Vacuum interrupters for a 12 kV breaker need an insulating, gas-tight wall, built from two equal tubes end to end with a 1 mm metal flange between them. We use six tubes per breaker, 9,000 a year. About the common axis, the flange is 88 mm across, and a thin metal ring of 81 mm bore and 83 mm outside is brazed on edge to each outer end. A metal shield up to 74.5 mm across stands inside. The two tubes and the flange may be 160 mm long together. They must withstand 75 kV impulse between the outer ends, hold a vacuum for decades, and survive furnace brazing.

The wall must insulate, hold vacuum and survive the brazing furnace, which points to alumina. Each tube is pressed isostatically and fired. Its ends are then ground flat and metallised, so that the braze wets them.

The outside is 88 mm, flush with the flange. The bore of 76 mm clears the shield by 0.75 mm all round. That leaves a 6 mm wall whose middle lies at 82 mm, right under the thin ring, so the braze has ceramic on both sides of it.

Each tube is 72 mm long. With the flange the pair measures 145 mm, within the 160 allowed, and puts 144 mm of ceramic surface between the outer ends. At 75 kV that is about 0.5 kV per millimetre on average; the impulse test has to confirm it. I keep the shape a plain ring, which presses and grinds simply.

The part in OpenSCAD (millimetres):

```openscad
// Envelope.

$fn = 192;

ENVELOPE_D = 88;
ENVELOPE_BORE = 76;
ENVELOPE_H = 72;

eps = 0.01;

difference() {
    cylinder(d = ENVELOPE_D, h = ENVELOPE_H);
    translate([0, 0, -eps])
        cylinder(d = ENVELOPE_BORE, h = ENVELOPE_H + 2 * eps);
}
```
